Tank pressure of up to 0.6 bar drives about 2 litres of oil a minute from a pump's sump to its filter, and this part must take that oil from near the floor. The way to the filter starts at a reamed hole, 7.92 mm wide and 13 mm deep, in the inner face of an upright aluminium cover; the floor lies 26 mm below the hole's axis, the oil's surface about 11 mm above it, and a wall stands 53 mm in from the cover. For the first 21 mm behind the cover the tank's frame rises to 9 mm below the axis, but the cover can be held 15 mm high while it goes in; the oil warms by 85 K, and 400 pumps are made a year.

The oil has to be fetched from behind a frame that stands higher than the floor. An 8 x 1 mm steel tube with one 45 degree bend reaches over it. Its straight part enters the hole by 12 mm and runs another 22 mm before the bend begins, so it passes the frame with 5 mm to spare.

The mouth's centre lies 18 mm below the hole's axis, and its lower edge 5 mm above the floor. With the cover held 15 mm high, that edge clears the frame by 9 + 15 - 21 = 3 mm.

The tube is pressed in with 0.08 mm of interference. Warm aluminium grows away from steel by only 11 x 10⁻⁶ x 8 x 85 = 0.007 mm, so it stays tight. In the 6 mm bore, 2 litres a minute flow at 1.2 m/s. The bend has a radius of 16 mm, with straights of 34 and 19 mm for the bender to hold.

The part in OpenSCAD (millimetres):

```openscad
// Pickup tube. The origin is the centre of its upper end, on the hole's axis and
// 12 mm deep in the cover from its inner face; -x leads into the tank, z is up.

$fn = 192;

FEED_D = 8;
PICKUP_L = 41;
PICKUP_DROP = 18;
TUBE_WALL = 1;
TUBE_BEND = 2;

d = FEED_D;
eps = 0.01;

turn = 45;                                // the tail drops as far as it runs on
bend_r = TUBE_BEND * d;
setback = bend_r * tan(turn / 2);         // from the corner to each end of the bend
tail_l = PICKUP_DROP * sqrt(2);

// A round bar along the pickup's path, longer by extra at both ends
module run(r, extra = 0) {
    // Level leg, from the origin along -x
    rotate([0, -90, 0])
        translate([0, 0, -extra])
            cylinder(r = r, h = PICKUP_L - setback + extra + eps);

    // Bend
    translate([setback - PICKUP_L, 0, -bend_r])
        rotate([90, 0, 0])
            rotate([0, 0, 90])
                rotate_extrude(angle = turn)
                    translate([bend_r, 0])
                        circle(r = r);

    // Tail, down into the sump
    translate([-PICKUP_L, 0, 0])
        rotate([0, -90 - turn, 0])
            translate([0, 0, setback - eps])
                cylinder(r = r, h = tail_l - setback + eps + extra);
}

difference() {
    run(d / 2);
    run(d / 2 - TUBE_WALL, extra = 1);
}
```
